- Tip catcher at the end of a lifter's fold-out side leg. It normally runs clear of the floor, and touches only if the machine tips while driving.
- It turns on a 16 mm shoulder screw with 40 mm between the leg's end plate and the screw's 24 mm head.
- The end plate is 58 mm square, centred on the screw.
- With the leg out, the screw's axis is level, 93.5 mm above the floor. About 50 mm of clearance is wanted.
- Load: short contacts of about 6 kN, half the loaded machine's weight.
- Finished indoor floors and dusty sites; no greasing.
- 120 a year.

Clearance sets the size: 93.5 − 50 leaves a radius of about 43 mm. At 82 mm diameter the roller rides 52 mm above the floor and still stands 12 mm proud of the end plate's flat side.

Acetal runs dry on the steel screw and won't gouge a finished floor as a steel wheel would. The bore is 16.5 mm. Over its 39.5 mm length, 6 kN presses with 6000 / (16 × 39.5) = 9.5 MPa, acceptable for short contacts.

The tread is 35 mm wide. A 30 mm hub on the inner side, 4.5 mm long, keeps it off the end plate, so only a small ring can rub. Overall that leaves 0.5 mm of end play. Both rims have a 3 mm chamfer to ride over small edges. For 120 a year it is turned from bar; a mould wouldn't pay.

The part in CadQuery (millimetres):

```python
"""Roller."""

import cadquery as cq

ROLLER_D, ROLLER_W, ROLLER_HUB, ROLLER_AXLE = 82, 35, (30, 4.5), (16, 40)  # the spread legs ride clear of the floor, and catch a tip

result = (
    cq.Workplane("XY")
    .circle(ROLLER_D / 2)
    .extrude(ROLLER_W)
    .edges("%CIRCLE")
    .chamfer(3)
    .union(cq.Workplane("XY").circle(ROLLER_HUB[0] / 2).extrude(-ROLLER_HUB[1]))
    .cut(
        cq.Workplane("XY", origin=(0, 0, ROLLER_W))
        .circle((ROLLER_AXLE[0] + 0.5) / 2)
        .extrude(-ROLLER_AXLE[1])
    )
)
```
